- Keeps dust and splashes out between a robot pedestal's rear panel and its steel frame; 300 a year.
- Datum: floor height z, and y from the middle.
- Panel: 142 mm wide, z = 21 to 240, corners R5.
- Frame opening: 110 mm wide, z = 30 to 220.
- Eight M4 screws at y = ±63, z = 34, 100, 160 and 227. Each passes through a steel washer Ø10 × 1 that sets the gap.
- A motor passes through at z = 157: 86 mm square with its corners cut off by 24 mm. The panel's opening is 1 mm larger all round, and that gap must be closed.
- Connectors on the panel need the frame's full opening free from z = 30 up to 100.
- The panel is drawn off over the motor for service.

One piece has to seal two things, the panel's rim and the motor's body. Soft closed-cell foam does both. It is cut from self-adhesive sheet and stuck to the panel, so it comes away with it.

The foam is 1.5 mm thick. The washers stop the gap at 1 mm, which squeezes it by a third however hard the screws are driven. The Ø10 holes fit round those washers and leave 3 mm of foam on either side.

The motor's opening is 85 mm across, 0.5 mm a side smaller than the motor. The foam therefore hugs the body and covers the panel's gap.

Below, a window 110 mm wide from z = 30 to 104 leaves the connectors free. The strip between it and the motor's opening is 10.5 mm high and closes the ring round the motor.

CAD program (build123d, mm):

```python
"""Panel gasket, drawn lying: x is the brief's y, y is its floor height z, and the thickness runs along z."""

from collections import namedtuple
from build123d import *

CLEAR = {3: 3.4, 4: 4.5, 5: 5.5, 6: 6.6, 8: 9, 10: 11}  # ISO 273, medium


def octagon(width, corner):
    a, b = width / 2, width / 2 - corner
    return [(a, b), (b, a), (-b, a), (-a, b), (-a, -b), (-b, -a), (b, -a), (a, -b)]


Motor = namedtuple("Motor", "watts top_rpm frame length corner flange pilot pcd screw screws shaft shaft_l key key_top plug plugs_at grams")
BIG = Motor(1000, 5000, 86, 195, 24, 10, 80, 100, 6, 4, 16, 35, 5, 10, (18, 14, 20), (32, 58), 5200)
J1_MOTOR_Z = 157
LIMITER_D = 10
FRAME_WINDOW = (110, 30, 220)
GASKET_T = 1.5
GASKET_WEB, GASKET_LIP = 104, 1  # the panel's gasket is closed above this height, and so much narrower than the motor that it hugs
PANEL_Y, PANEL_Z = 71, (21, 240)
PANEL_SCREWS = [(y, z) for y in (-63, 63) for z in (34, 100, 160, 227)]


def frame_window(high=FRAME_WINDOW[2]):
    with BuildSketch() as window:
        with Locations((0, (FRAME_WINDOW[1] + high) / 2)):
            RectangleRounded(FRAME_WINDOW[0], high - FRAME_WINDOW[1], 6)
    return window.sketch


def panel_outline(holes=CLEAR[4]):
    with BuildSketch() as outline:
        with Locations((0, sum(PANEL_Z) / 2)):
            RectangleRounded(2 * PANEL_Y, PANEL_Z[1] - PANEL_Z[0], 5)
        with Locations(*PANEL_SCREWS):
            Circle(holes / 2, mode=Mode.SUBTRACT)
    return outline.sketch


with BuildPart() as gasket:
    with BuildSketch():
        add(panel_outline(LIMITER_D))
        add(frame_window(GASKET_WEB), mode=Mode.SUBTRACT)
        with Locations((0, J1_MOTOR_Z)):
            Polygon(*octagon(BIG.frame - GASKET_LIP, BIG.corner), align=None, mode=Mode.SUBTRACT)
    extrude(amount=GASKET_T)

result = gasket.part
```
